Between jobs a hand controller rides on the flat rear deck of a wheeled robot, and has to lift off by hand without a catch. It is 205 mm long, 334 wide and 24 thick, with corners of 12 mm radius and a bevel of 8 mm round its underside, and weighs 1.6 kg. Measured from the rear edge of its face, it lies with that edge 49 mm above the deck and slopes down forward by 7 degrees, so that its front almost touches the deck. Its underside has two round sockets, 14.6 mm wide and 15 deep, 52.5 mm from the rear edge and 75 mm to each side of the middle. The 4 mm deck can be drilled, and is reached from below before it is fitted. It ends 93.5 mm forward of the rear edge of the controller's face, and the next deck carries on level with it. The robot jolts over gravel in the rain; 20 cradles are needed a year.

The controller must stay put on gravel and yet come away with a straight lift. Two tapered pegs do that: 14 mm at the root, 12 at the tip and 14 high, so they enter the sockets easily and stop all sliding.

They stand on a wedge cut to the 7 degree slope. It reaches 139 mm forward, past the controller's middle, so that the weight rests on it and cannot tip. The wedge is hollow with 4 mm walls. Two horns, 38 mm high, stand behind the rear corners with 0.4 mm of play. Because of the bevel they overlap only the lowest 0.7 mm of the controller's upright edge, so the pegs alone hold it.

Wedge, pegs and horns are one PA12 powder print, since the sloped pocket and hollow underside would otherwise need several pieces. Four thread-forming screws come up through the deck into 2.7 mm pilots in the horns, so no head shows on top.

The part in CadQuery (millimetres):

```python
"""Pendant cradle. Two horns behind the pendant's corners, and a hollow wedge with two pegs between them.

The pendant is the hand controller. x runs forward and z up from the robot's origin: the deck's top is at z = 530,
and the rear edge of the pendant's face at x = -199, z = 579.
"""

import cadquery as cq

SIDES = (-1, 1)  # the sign of y: right, left
TAPPING_PILOT = 2.7

DECK_Z = 530
PENDANT = (205, 334, 24)
PENDANT_R = 12
PENDANT_AT = cq.Plane(
    cq.Location((-199, 0, 579), (0, 1, 0), 7) * cq.Location((PENDANT[0] / 2, 0, 0))
)  # the middle of its face
PENDANT_PEGS, PEG = [(-50, side * 75) for side in SIDES], (14, 12, 14)  # the pendant lifts off two pegs: root, tip, height
CRADLE_X, CRADLE_HALF, HORN_Z, HORN_W = (-230, -108), 185, 568, 46
CRADLE_WALL, WEDGE_FRONT = 4, -60  # the wedge reaches past the pendant's middle
CRADLE_SCREWS = [(x, side * 165) for x in (-215, -185) for side in SIDES]


def pendant_block(grow, above=0.0):
    case = (
        cq.Sketch()
        .rect(PENDANT[0] + 2 * grow, PENDANT[1] + 2 * grow)
        .vertices()
        .fillet(PENDANT_R + grow)
    )
    return (
        cq.Workplane(PENDANT_AT)
        .workplane(offset=-PENDANT[2])
        .placeSketch(case)
        .extrude(PENDANT[2] + above)
    )


(rear, front), inner = CRADLE_X, CRADLE_HALF - HORN_W
wedge_length, wedge_height = WEDGE_FRONT - rear - 32, HORN_Z - 14 - DECK_Z

wedge = cq.Workplane("XY", origin=(rear + 32, 0, DECK_Z)).box(
    wedge_length, 2 * inner, wedge_height, centered=(False, True, False)
)

# The hollow stays a wall's thickness below the pendant
above_hollow = (
    cq.Workplane(PENDANT_AT)
    .workplane(offset=-PENDANT[2] - CRADLE_WALL)
    .rect(400, 400)
    .extrude(100)
)
hollow = (
    cq.Workplane("XY", origin=(rear + 32 + CRADLE_WALL, 0, DECK_Z))
    .box(
        wedge_length - 2 * CRADLE_WALL,
        2 * (inner - CRADLE_WALL),
        wedge_height - CRADLE_WALL,
        centered=(False, True, False),
    )
    .cut(above_hollow)
)

horn = (
    cq.Workplane("XZ", origin=(0, CRADLE_HALF, 0))
    .polyline(
        [
            (rear, DECK_Z),
            (front, DECK_Z),
            (front, DECK_Z + 6),
            (-160, DECK_Z + 10),
            (-194, HORN_Z - 15),
            (-204, HORN_Z),
            (rear + 5, HORN_Z),
        ]
    )
    .close()
    .extrude(HORN_W)
)
for x, z, radius in [
    (-160, DECK_Z + 10, 30),
    (-194, HORN_Z - 15, 12),
    (-204, HORN_Z, 8),
    (rear + 5, HORN_Z, 9),
]:
    corner = (x, CRADLE_HALF - HORN_W / 2, z)
    horn = horn.edges(cq.selectors.NearestToPointSelector(corner)).fillet(radius)

peg = cq.Solid.makeCone(PEG[0] / 2, PEG[1] / 2, PEG[2])
pegs = (
    cq.Workplane(PENDANT_AT)
    .workplane(offset=-PENDANT[2])
    .pushPoints(PENDANT_PEGS)
    .eachpoint(lambda place: peg.moved(place), True)
)

screw_holes = (
    cq.Workplane("XY", origin=(0, 0, DECK_Z))
    .pushPoints(CRADLE_SCREWS)
    .circle(TAPPING_PILOT / 2)
    .extrude(11)
)

result = (
    wedge.cut(hollow)
    .union(horn)
    .union(horn.mirror("XZ"))
    .cut(pendant_block(0.4, 40))
    .union(pegs)
    .cut(screw_holes)
)
```
